The crank turns a furnace shutter's arm by 75°, counterclockwise from above. Datum: the swing axis and the crank's seat. Angles run from x, parked.

- Seat: a neck of 42 mm, bore 27, with four M4 threads (0°, 90°, 180°, 270°) and two 3 mm dowel holes (45°, 225°) on a 34.5 mm circle. A switch cam sits 22 mm higher, on the same circle and under the same screws, with its dowel holes at -45° and 135°.
- Drive: a 5 mm pin at radius 47, -120°, height 13, in a fork with a 7 mm gap; 121 N.
- Closed stop: a plate bolts to a flat parallel to the -52° line, 11 mm to its clockwise side, by two M4 screws 38 mm out, at heights 5 and 15. The stop's 740 N acts 53 mm out, square to the flat.
- Parking lock: an 8 mm pin along x, at y 25.5, height 13. Its tip moves from x 45 to 35 and must block the crank.

Beyond y 42, hose holders hang down to height 19. Clean room, no coatings that flake; 120 yearly.

Drive, stop and lock must keep their angles to each other, so one piece of 304 carries all three. It is milled from solid. The collar is 42 mm across and 22 mm high, and 3 mm dowels fix its angle to the neck below and the cam above.

The stop loads it most. Its arm is 7 mm thick and as high as the collar. Where it leaves the root's fillet it bends with 740 N x 27.5 mm = 20.4 N m, over 180 mm³: 113 MPa. At 5 mm thick that would be 222 MPa, past the yield of annealed 304.

Tongue and tail are both 6 mm thick, from height 10 to 16. That fits the fork's 7 mm gap and passes 3 mm under the hose holders. The tongue has a 7 mm hole, which leaves room for a plastic bush round the pin.

The tail ends at x 43. The extended lock pin overlaps it by 8 mm, with 0.5 mm of play at its side; drawn back, it clears the tail by 2 mm.

CAD program (CadQuery, mm):

```python
"""Crank."""

import math
import cadquery as cq

CLEAR = {2: 2.4, 3: 3.4, 4: 4.5, 5: 5.5, 6: 6.6, 8: 9}
SMALL_CORNER = 4.5
NECK_D, NECK_BORE, NECK_PCD, NECK_DOWEL, DOWEL_L, DOWEL_ROOM = 42, 27, 34.5, 3, 12, 7
CRANK_Z, CRANK_H, CRANK_R, CRANK_ANGLE = 110, 22, 47, -120
DRIVE_Z, TONGUE_T, TONGUE_W, TAIL_L = 123, 6, 12, 43  # DRIVE_Z: the height of pin and lock; all Z values count from 110 below the seat
TAIL_Y = (NECK_D / 2 - TONGUE_W, NECK_D / 2)
PIN_X, PIN_Y = CRANK_R * math.cos(math.radians(CRANK_ANGLE)), CRANK_R * math.sin(math.radians(CRANK_ANGLE))
PIN_BUSH_D = 7
STRIKER_ANGLE = -52
STRIKER_Y = -11
STRIKER_Z = 109
STRIKER_ARM_L = 42.5
STRIKER_ARM_W = 7
STRIKER_SCREWS = [(38, 6), (38, 16)]


def circle(d, count, start=0):
    turns = [math.radians(start + 360 * k / count) for k in range(count)]
    return [(d / 2 * math.cos(a), d / 2 * math.sin(a)) for a in turns]


NECK_SCREWS, NECK_DOWELS, CAM_DOWELS = circle(NECK_PCD, 4), circle(NECK_PCD, 2, 45), circle(NECK_PCD, 2, -45)


def ream(places, z, d, depth):
    """Blind pin holes from height z, their pilots 1 deeper; a negative depth goes down."""
    plane = cq.Workplane("XY", origin=(0, 0, z)).pushPoints(places)
    pilot = depth + math.copysign(1, depth)
    return plane.circle(d / 2).extrude(depth).union(plane.circle((d - 0.2) / 2).extrude(pilot, combine=False))


r, pin = NECK_D / 2, (PIN_X, PIN_Y)
flanks = (STRIKER_Y, STRIKER_Y + STRIKER_ARM_W)


def rim(y):
    """How far out a flank at y meets the collar."""
    return math.sqrt(r**2 - y**2)


def on_rim(edge):
    c = edge.Center()
    return abs(math.hypot(c.x, c.y) - r) < 0.01


def along_crank(x, y):
    """A point given along and across the crank arm."""
    a = math.radians(CRANK_ANGLE)
    return (x * math.cos(a) - y * math.sin(a), x * math.sin(a) + y * math.cos(a))


# collar with the arm for the striker plate
collar = (
    cq.Workplane("XY")
    .moveTo(rim(flanks[0]), flanks[0])
    .lineTo(STRIKER_ARM_L, flanks[0])
    .lineTo(STRIKER_ARM_L, flanks[1])
    .lineTo(rim(flanks[1]), flanks[1])
    .threePointArc((-r, 0), (rim(flanks[0]), flanks[0]))
    .close()
    .extrude(CRANK_H)
    .edges("|Z")
    .filter(on_rim)
    .fillet(SMALL_CORNER)
)
striker_taps = (
    cq.Workplane("XZ", origin=(0, STRIKER_Y, STRIKER_Z - CRANK_Z))
    .pushPoints(STRIKER_SCREWS)
    .circle(4 / 2)
    .extrude(-STRIKER_ARM_W)
)
collar = collar.cut(striker_taps).rotate((0, 0, 0), (0, 0, 1), STRIKER_ANGLE)

# tail for the lock and arm for the pin
half = TONGUE_W / 2
arms = (
    cq.Workplane("XY", origin=(0, 0, DRIVE_Z - CRANK_Z))
    .moveTo(0, TAIL_Y[1])
    .lineTo(TAIL_L, TAIL_Y[1])
    .lineTo(TAIL_L, TAIL_Y[0])
    .lineTo(rim(TAIL_Y[0]), TAIL_Y[0])
    .threePointArc((r * math.cos(math.radians(-40)), r * math.sin(math.radians(-40))), along_crank(rim(half), half))
    .lineTo(*along_crank(CRANK_R, half))
    .threePointArc(along_crank(CRANK_R + half, 0), along_crank(CRANK_R, -half))
    .lineTo(*along_crank(rim(half), -half))
    .threePointArc((-r, 0), (0, TAIL_Y[1]))
    .close()
    .extrude(TONGUE_T / 2, both=True)
    .edges("|Z")
    .filter(lambda e: on_rim(e) and e.Center().y < r - 1)
    .fillet(SMALL_CORNER)
)
pin_hole = (
    cq.Workplane("XY", origin=(0, 0, DRIVE_Z - CRANK_Z))
    .center(*pin)
    .circle(PIN_BUSH_D / 2)
    .extrude(TONGUE_T, both=True)
)
arms = arms.cut(pin_hole)

bore = cq.Workplane("XY").circle(NECK_BORE / 2).extrude(CRANK_H)
screws = cq.Workplane("XY").pushPoints(NECK_SCREWS).circle(CLEAR[4] / 2).extrude(CRANK_H)

result = (
    collar.union(arms)
    .cut(bore)
    .cut(screws)
    .cut(ream(NECK_DOWELS, 0, NECK_DOWEL, DOWEL_ROOM))
    .cut(ream(CAM_DOWELS, CRANK_H, NECK_DOWEL, -DOWEL_L / 2))
)
```
